Last gear of a small drive in a toy robot's foot: it turns the axle that carries the wheel. Positions are along the axle from the leg's middle plane.

- Driving pinion: 10 teeth, module 0.5, 20 degrees, profile shifted outward by 0.4 module. Its teeth run from 6.4 to 10 mm, 13.55 mm from the axle. The gear must turn 4.4 times slower.
- On the pinion's shaft, a larger gear with a tip radius of 10.4 mm turns from 10 to 12.4 mm.
- Case: floor at 6.2 mm, roof at 15.4, with a round chamber 24 mm across.
- Axle: steel, 2 mm, knurled, with a head 3 mm across, which turns in a hole in the roof; the head's underside lies at 15.2 mm. The gear is pressed on up to that head and must never slip.
- Torque: 33 mN m running, 66 when the wheel is held.
- Greased once for life, and quiet enough for a living room. 200,000 a year.

The ratio gives 44 teeth. They are shifted inward by 0.4 module to match the pinion, which makes the gear 22.8 mm across the tips and leaves at least 0.6 mm to the chamber's wall.

The held wheel puts 66 / 11 = 6 N on a tooth. At the tip, 1.1 mm above a root 0.87 mm thick and 3 mm wide, that bends the tooth with 6 x 6 x 1.1 / (3 x 0.87²) = 17 MPa, so moulded acetal is strong enough, and it runs quietly on little grease. The teeth end at 9.4 mm, 0.6 clear of the neighbouring gear.

That neighbour reaches to within 3.2 mm of the axle, so the hub beside it can only be slim: 5 mm across. It runs on to 15.2 mm and stops against the axle's head, which sets the gear's place along the axle.

The long hub also gives the grip. The bore is 1.94 mm and nearly 9 mm long, a press on the knurl. Even if only 7 mm of it grips, the torque shears it with about 1.5 MPa. A countersink at the hub's end guides the axle in. Teeth and hub lie in one mould half, so they run true to each other.

The part in CadQuery (millimetres):

```python
"""Output gear."""

from math import acos, cos, pi, radians, sin, tan
import cadquery as cq

DRAFT = 0.6  # bosses, ribs and bores
KNURL = 0.06
MODULE = 0.5
SHIFT = 0.4
BACKLASH = 0.03
STAGES = ((8, 36), (10, 40), (10, 44))
GEAR_Y = (6.4, 10, 12.8, 15.2)  # the planes between the three stages
SHAFT_D = 2


def tip_radius(teeth):
    return MODULE * (teeth / 2 + (0.85 + SHIFT if teeth < 17 else 1.15 - SHIFT))


def gear_face(teeth, level):
    """Involute teeth of 20 degrees, one of them along x. Pinions are shifted out, wheels in."""
    shift, pressure, pitch = SHIFT if teeth < 17 else -SHIFT, radians(20), MODULE * teeth / 2
    base, root, tip = pitch * cos(pressure), pitch + MODULE * (shift - 1.2), tip_radius(teeth)

    def half_angle(r):
        a = acos(min(base / r, 1))
        return (MODULE * (pi / 2 + 2 * shift * tan(pressure)) - BACKLASH) / (2 * pitch) + tan(pressure) - pressure - tan(a) + a

    def point(k, r, way):
        a = 2 * pi * k / teeth + way * half_angle(r)
        return r * cos(a), r * sin(a)

    middle = (root + tip) / 2
    outline = cq.Workplane("XY", origin=(0, 0, level)).moveTo(*point(0, root, -1))
    for k in range(teeth):
        if k:
            outline = outline.lineTo(*point(k, root, -1))
        outline = (
            outline.threePointArc(point(k, middle, -1), point(k, tip, -1))
            .lineTo(*point(k, tip, 1))
            .threePointArc(point(k, middle, 1), point(k, root, 1))
        )
    return outline.close()


teeth, start, end = STAGES[2][1], GEAR_Y[0], GEAR_Y[1] - 0.6
hub_d = 5
bore = SHAFT_D - KNURL
mouth = GEAR_Y[3]

rim = gear_face(teeth, start).extrude(end - start)
hub = cq.Workplane("XY", origin=(0, 0, end)).circle(hub_d / 2).extrude(mouth - end, taper=DRAFT)

result = (
    rim.union(hub)
    .faces(">Z")
    .workplane(origin=(0, 0, mouth))
    .cskHole(bore, bore + 2 * 0.3, 90)
)
```
